A small DC motor drives a throttle's gear train through this first gear. The motor's shaft is 3.17 mm, knurled at its end to a mean of 3.2 mm, and gives 0.12 Nm at stall in either direction. The mating wheel is glass-filled plastic: 64 teeth, module 0.7, 20 degrees, profile shift -0.3, with its axis 27.3 mm from the motor's. Measured from the shaft's end, the wheel's teeth lie between 1 and 6 mm and may float by 0.4 mm toward the end and 0.2 mm away from it. The motor's nose begins at 8 mm. The drive runs greased at -40 to 140 °C and reverses constantly. We need 200,000 a year.

The centre distance settles the tooth count: 2 x 27.3/0.7 - 64 = 14. Standard 20 degree teeth are undercut below 17, so I shift the profile outward by 0.3 module, which also balances the wheel's -0.3.

At stall the teeth carry 0.12 Nm/4.9 mm = 24 N, little for steel. I make the gear of sintered steel, because one constant outline along the pressing direction comes out of the die with its teeth finished. For that reason it has no hub or flange.

It is 7 mm long from the shaft's end. That covers the wheel's 5 mm face wherever it floats, and leaves 1 mm to the motor's nose. The 3.17 mm bore is reamed after sintering and pressed over the knurl, which is 0.03 mm larger on average. From bore to tooth root 2.6 mm of metal remains to bear the press fit.

CAD program (CadQuery, mm):

```python
"""Pinion."""

from math import acos, cos, degrees, pi, radians, sin, tan
import cadquery as cq


def polar(radius, angle):
    return (radius * cos(radians(angle)), radius * sin(radians(angle)))


MODULE_1 = 0.7
PINION_TEETH = 14
SHIFT = 0.3
BACKLASH = 0.2
ROOT_R = 0.4
PINION_H = 7
PINION_BORE = 3.17


def gear(module, teeth, shift, first):
    """Involute teeth of 20 degrees with rounded roots, one of them at the angle first."""
    pitch, pressure = module * teeth / 2, radians(20)
    base, root, tip = pitch * cos(pressure), pitch + module * (shift - 1.25), pitch + module * (shift + 1)
    half = (pi / 2 + 2 * shift * tan(pressure) - BACKLASH / 2) / teeth + tan(pressure) - pressure
    foot = root + module * ROOT_R
    start = max(base, foot)
    radii = (start, (start + tip) / 2, tip)
    widths = [degrees(half - tan(acos(base / r)) + acos(base / r)) for r in radii]
    spread = module * ROOT_R / root
    land = widths[0] + degrees(spread)
    # radius of the root arc that runs tangent into the radial flank
    root_arc = (foot**2 + root**2 - 2 * foot * root * cos(spread)) / (2 * root * sin(spread))

    profile = cq.Workplane("XY").moveTo(*polar(root, first - land))
    for k in range(teeth):
        angle = first + k * 360 / teeth
        rising = [polar(r, angle - w) for r, w in zip(radii, widths)]
        falling = [polar(r, angle + w) for r, w in zip(radii, widths)]
        profile = profile.radiusArc(polar(foot, angle - widths[0]), root_arc)
        if base > foot:
            profile = profile.lineTo(*rising[0])
        profile = (
            profile.threePointArc(rising[1], rising[2])
            .lineTo(*falling[2])
            .threePointArc(falling[1], falling[0])
        )
        if base > foot:
            profile = profile.lineTo(*polar(foot, angle + widths[0]))
        profile = profile.radiusArc(polar(root, angle + land), root_arc)
        if k < teeth - 1:
            profile = profile.lineTo(*polar(root, angle + 360 / teeth - land))
    return profile.close()


pinion = (
    gear(MODULE_1, PINION_TEETH, SHIFT, 180)
    .extrude(PINION_H)
    .faces(">Z")
    .workplane(origin=(0, 0, PINION_H))
    .hole(PINION_BORE)
)

result = pinion
```
